- An intermediate leg under a cargo deck's side rail.
- Top: meets a horizontal round rail, 25 mm in diameter, at right angles. The rail's axis is the datum, z = 0.
- Bottom: stands on the inside floor of a box-section frame member at z = -180, where an M8 screw from below holds it by a threaded plug of 21.8 mm diameter and 10 mm length, fixed inside its end.
- On the way down it passes a 27 mm hole in the deck and a 26 mm hole in the frame's upper wall, whose top is at z = -142.
- Load: 500 kg of cargo leaning on the rail across a 20° slope, shared by four legs: 420 N sideways at the rail.
- Outdoors, wet. 200 a year.

The 26 mm hole and the 21.8 mm plug point to a 25 x 1.5 mm round tube, bore 22. It slips through the frame with 0.5 mm all round and takes the plug.

Bending is worst where the leg enters the frame: 420 N x 142 mm = 60 N m. The tube's section modulus is 614 mm³, so the stress is 97 MPa, well under the 235 MPa yield of mild steel.

The leg is sawn from stock tube. Its upper end gets a 25 mm fishmouth that fits round the rail and gives an even weld gap. The crown of the notch would run out to thin points, so the tube is cut off 5 mm short of the rail's axis. The lower end is square and stands flat on the frame's floor.

CAD program (CadQuery, mm):

```python
"""Side post, drawn upside down: z runs from the rail's axis down to the foot at z = 180."""

import cadquery as cq

DECK_Z = 790
DECK_T = 3
FRAME_Z = DECK_Z - DECK_T
BOX = 40
BOX_WALL = 2
UNDER_Z = FRAME_Z - BOX
TUBE = 25
TUBE_WALL = 1.5
NOTCH_LAND = 5
SIDE_RAIL_Z = 929
RAIL_FOOT_Z = UNDER_Z + BOX_WALL

# Rail tube along z, with a fishmouth
tube = (
    cq.Workplane("XY")
    .workplane(offset=NOTCH_LAND)
    .circle(TUBE / 2)
    .circle(TUBE / 2 - TUBE_WALL)
    .extrude(SIDE_RAIL_Z - RAIL_FOOT_Z - NOTCH_LAND)
)
notch = cq.Workplane("YZ").circle(TUBE / 2).extrude(TUBE, both=True)

result = tube.cut(notch)
```
